This is the turning outer drum of a food conveyor's drive pulley, 115 mm across and 533 mm long, washed daily with foam and 80 bar jets; 1,500 are needed a year. Two bearing housings with 107.02 mm knurled rims, 19 mm long, are bonded in with their inner faces 32.5 mm from each end, a cover stops on each end face inside 109 mm with a flat seal from there to 114 mm, and a drive 100 mm across stands still within. Sprocket keys need eight round-ended pockets, 41 x 8 x 2 mm, in one row along the drum, centred 64.5, 116, 167.5 and 219 mm either side of mid-length, while the belt pulls with 5,400 N between bearings 484 mm apart and starts with 59 Nm.

Bending hardly matters here. With all 5,400 N at mid-span the moment is 653 Nm, and a 115 x 105 mm tube sees 14 MPa. The wall follows from the other demands: a 105 mm bore clears the standing drive by 2.5 mm all round, and 5 mm of wall leaves 3 mm under a pocket.

I bore a 107 mm seat at each end, 32.5 mm deep. Its 1 mm shoulder stops the housing, and the 4 mm left at the end face is enough for the cover's stop and the flat seal side by side. The outermost pockets run 5.5 mm over these seats and leave 2 mm there, which the housing backs.

Tube in 304 stands the wash without a coating. It is turned, the pockets are milled with an 8 mm cutter that leaves their round ends, and the outside is brushed and passivated. Small chamfers, 0.5 mm outside and 0.3 mm inside, lead the housings in and take the edge off.

The part in build123d (millimetres):

```python
"""Shell. z runs along the axis from one cover's outer face: the shell's ends are at z = 3.5 and 536.5, its mid-length at 270."""

import math
from build123d import *

DRUM_D, FACE, COVER_PROUD = 115, 540, 3.5
TUBE_BORE, SEAT_D = 105, 107
POCKET_L, POCKET_W, POCKET_DEEP = 41, 8, 2  # for the sprocket maker's own flat keys
POCKET_FIRST = 64.5
POCKET_PITCH = 51.5
HOUSING_IN = 36


class R(float):
    """A corner that is rounded; a plain number is a chamfer."""


def section(points):
    """Half section of a round piece, from corners (diameter, z) or (diameter, z, chamfer)."""
    with BuildSketch() as half:
        Polygon(*[(p[0] / 2, p[1]) for p in points], align=None)
        for d, z, size in [p for p in points if len(p) == 3]:
            (fillet if isinstance(size, R) else chamfer)(half.vertices().sort_by_distance((d / 2, z))[0], size)
    return Plane.XZ * half.face()


def polar(r, angle):
    return r * math.cos(math.radians(angle)), r * math.sin(math.radians(angle))


def facing(angle, r, z):
    """The plane on a piece's side, at radius r, that looks outward."""
    return Plane((*polar(r, angle), z), x_dir=(0, 0, 1), z_dir=(*polar(1, angle), 0))


POCKETS = sorted(FACE / 2 + side * (POCKET_FIRST + i * POCKET_PITCH) for side in (-1, 1) for i in range(4))
SHELL = [(TUBE_BORE, HOUSING_IN), (SEAT_D, HOUSING_IN), (SEAT_D, COVER_PROUD, 0.3), (DRUM_D, COVER_PROUD, 0.5),
         (DRUM_D, FACE - COVER_PROUD, 0.5), (SEAT_D, FACE - COVER_PROUD, 0.3), (SEAT_D, FACE - HOUSING_IN), (TUBE_BORE, FACE - HOUSING_IN)]

with BuildPart() as shell:
    revolve(section(SHELL), Axis.Z)
    with BuildSketch(*[facing(0, DRUM_D / 2, z) for z in POCKETS]):
        SlotOverall(POCKET_L, POCKET_W)
    extrude(amount=-POCKET_DEEP, mode=Mode.SUBTRACT)

result = shell.part
```
